The last axis of a welding robot is driven through a long, slim shaft in the wrist, from a bevel gear at one end to the input of a strain-wave reducer at the other. The yearly number is 200.

Stations in mm from the crossing point of the bevel gears' axes:
- 9.5 to 24: bevel gear, bore 8, keyway for a 2 × 2 × 8 key.
- 30 to 40 and 95 to 105: ball bearings 12 × 32 × 10, inner rings 18.4 mm outside. Both sit in one 32 mm bore.
- 139: lip of a 10 mm shaft seal, which goes on from the reducer's end.
- 142.5 to 152: reducer input, bore 8, same keyway. It must be held endwise both ways.

Torque is 0.91 N m at most, speed 4,600 rpm. The shaft must stay 8 mm clear of the crossing point and end before 155 mm.

The bores step down toward both ends, so the shaft is thickest in the middle and everything slides on from its own end. I turn it from C45 from both sides.

Between the bearings it is 16 mm thick. That gives each inner ring a shoulder 2 mm high and keeps the 55 mm span stiff. The journals are ground to 12.01 mm. Next comes the seal's track, 10 mm in diameter, induction-hardened and ground, because at 4,600 rpm the lip rubs at 2.4 m/s. Its end at 142.5 mm is also the shoulder for the reducer input, which a retaining ring at 152 mm holds from outside.

Both 8 mm ends are ground slightly under size, to 7.98 mm, so gear and input slide on over their keys. The keyseats leave a 6.8 mm core, where 0.91 N m makes about 15 MPa.

CAD program (build123d, mm):

```python
"""Twist shaft."""

from build123d import *

CUT = Mode.SUBTRACT
ABOVE = Rot(0, 0, 0)
NEAR = Rot(90, 0, 0)
FORE = Plane.YZ.location


def lift(z):
    return Pos(0, 0, z)


KEY_W = {22: 6, 16: 5, 11: 4, 8: 2}
WAVE_START = 13
WAVE_HUB_END = 22.5
TWIST_OUT_X = 165
TWIST_BEARINGS = (30, 95)
MITRE_BACK = 24
KEY_L, KEY_FLOOR = 8, 2.8  # DIN 6885 A 2 x 2 x 8
TWIST_KEYS = (18.5, 147)
JOURNAL_R = 6.005
STUB_R = 3.99
CIRCLIP_GROOVE = (7.6, 0.9)
SEAL_10 = (10, 22, 7)
TWIST_CIRCLIP = TWIST_OUT_X - WAVE_START
TWIST_SHAFT = [(0, 10), (STUB_R, 10, -0.5), (STUB_R, MITRE_BACK), (JOURNAL_R, MITRE_BACK, -0.5), (JOURNAL_R, 40), (8, 40), (8, TWIST_BEARINGS[1]), (JOURNAL_R, TWIST_BEARINGS[1]),
               (JOURNAL_R, 107, -0.3), (SEAL_10[0] / 2, 107), (SEAL_10[0] / 2, TWIST_OUT_X - WAVE_HUB_END, -0.5), (STUB_R, TWIST_OUT_X - WAVE_HUB_END), (STUB_R, TWIST_CIRCLIP + 2, -0.3), (0, TWIST_CIRCLIP + 2)]


def outline(corners):
    """A closed outline. A third number rounds its corner, or bevels it if it is negative."""
    with BuildSketch() as flat:
        with BuildLine():
            Polyline([c[:2] for c in corners], close=True)
        make_face()
        for x, y, size in (c for c in corners if len(c) > 2):
            corner = flat.vertices().sort_by_distance((x, y, 0))[0]
            if size > 0:
                fillet(corner, size)
            else:
                chamfer(corner, -size)
    return flat.sketch


def slot(a, b, width):
    with BuildSketch() as flat:
        SlotCenterPoint(((a[0] + b[0]) / 2, (a[1] + b[1]) / 2), b, width)
    return flat.sketch


def prism(sketch, z0, z1, at=ABOVE, mode=Mode.ADD):
    extrude(at * lift(z0) * sketch, amount=z1 - z0, mode=mode)


def turned(profile, at=ABOVE, mode=Mode.ADD):
    """Revolves corners (r, z) about the z of at."""
    revolve(at * NEAR * outline(profile), Axis.Z.located(at), mode=mode)


def ring(bore, d, z0, z1, at=ABOVE, mode=Mode.ADD):
    turned([(bore / 2, z0), (d / 2, z0), (d / 2, z1), (bore / 2, z1)], at, mode)


def key_plan(shaft, z0, z1):
    """A feather key as seen from x."""
    width = KEY_W[shaft]
    return slot((0, z0 + width / 2), (0, z1 - width / 2), width)


profile = TWIST_SHAFT
keys = TWIST_KEYS
circlip = TWIST_CIRCLIP

with BuildPart() as shaft:
    turned(profile)
    for z in keys:
        prism(key_plan(8, z - KEY_L / 2, z + KEY_L / 2), KEY_FLOOR, 5, FORE, CUT)
    if circlip:
        ring(CIRCLIP_GROOVE[0], 9, circlip, circlip + CIRCLIP_GROOVE[1], mode=CUT)

result = shaft.part
```
